Two devices hang below the end of a rail vehicle, beside the rails: a current collector on the left and a position reader on the right. Each needs the same kind of hanger. y is the distance from the vehicle's middle, z counts from the rail top.

- The device bolts flat to the hanger with two M8 screws at y = 1,020, z = -50 and -90. The collector's base is 40 mm wide and reaches from z = -112 to -28.
- The frame's end plate has its inner face at y = 1,057, from z = 15 to 84.
- A cable clamp is held by an M5 screw at y = 1,037, z = 35.
- Allow 100 N sideways at z = -70, from contact springs and knocks. The collector's shoes press at y = 895 on average.
- On the right, a guide roller turns 16 mm from the hanger's outer side.
- 700 hangers a year, in air down to -30 °C.

Both devices share one hole pattern, so one flat plate does for left and right. It is laser-cut from S355 and welded by its edge to the end plate, from z = 15 up to 60.

The clamp's thread sets the thickness, not the sideways load. At 85 mm below the weld, 100 N gives 8.5 N m. A plate 62 mm wide and 6 mm thick has a modulus of 372 mm³, so the stress just below the weld is 23 MPa. The welded edge bears more, as it is only 45 mm long. The collector's shoes press 162 mm from it, which gives 16.2 N m on 270 mm³, or 60 MPa. They also press 107.5 mm below its middle and twist it with 10.8 N m, or 22 MPa of shear. Together that is an equivalent stress of 71 MPa, a fifth of the yield strength. Thinner sheet would carry this too, but 6 mm gives the clamp's M5 screw seven turns of thread.

The M8 screws pass through 9 mm holes into the device, and the slack lets it be lined up with its rail. The plate ends level with the collector's base at z = -112. Its free corners have a 10 mm radius.

CAD program (build123d, mm):

```python
"""Collector plate, drawn flat: x is the brief's y with a minus sign, y is the brief's z, and the thickness runs along z."""

from functools import cache
from build123d import *

CLEAR = {3: 3.4, 4: 4.5, 5: 5.5, 6: 6.6, 8: 9, 10: 11, 12: 13.5, 14: 16}
POLES = [-40, -60, -80, -100]  # heights of the busbar's three phases and earth
END_Y = 1072
END_T = 12
SKIRT_T = 3
NOSE_Y = END_Y - SKIRT_T - END_T
CLAMP_Z = 35
CLAMP_SCREW = 17
BRACKET_T = 6
COLLECTOR_SCREWS = [(-1020, -50), (-1020, -90)]
CUT = Mode.SUBTRACT


def holes(d, places, depth=50):
    """Holes that reach depth to either side of their places."""
    with Locations(*places):
        Cylinder(d / 2, 2 * depth, mode=CUT)


def outline(points, plane=Plane.XY):
    """A face from corners (u, v) or (u, v, radius)."""
    face = Face(Wire.make_polygon([p[:2] for p in points]))
    for u, v, radius in (p for p in points if len(p) == 3):
        face = face.fillet_2d(radius, [face.vertices().sort_by_distance((u, v, 0))[0]])
    return plane * (face if face.normal_at().Z > 0 else -face)


@cache
def make_collector_plate():
    with BuildPart() as plate:
        extrude(outline([(-NOSE_Y, POLES[-1] - 12, 10), (-995, POLES[-1] - 12, 10), (-995, 60, 10), (-NOSE_Y, 60)]), BRACKET_T)
        holes(CLEAR[8], COLLECTOR_SCREWS)
        holes(5, [(COLLECTOR_SCREWS[0][0] - CLAMP_SCREW, CLAMP_Z)])
    return plate.part


result = make_collector_plate()
```
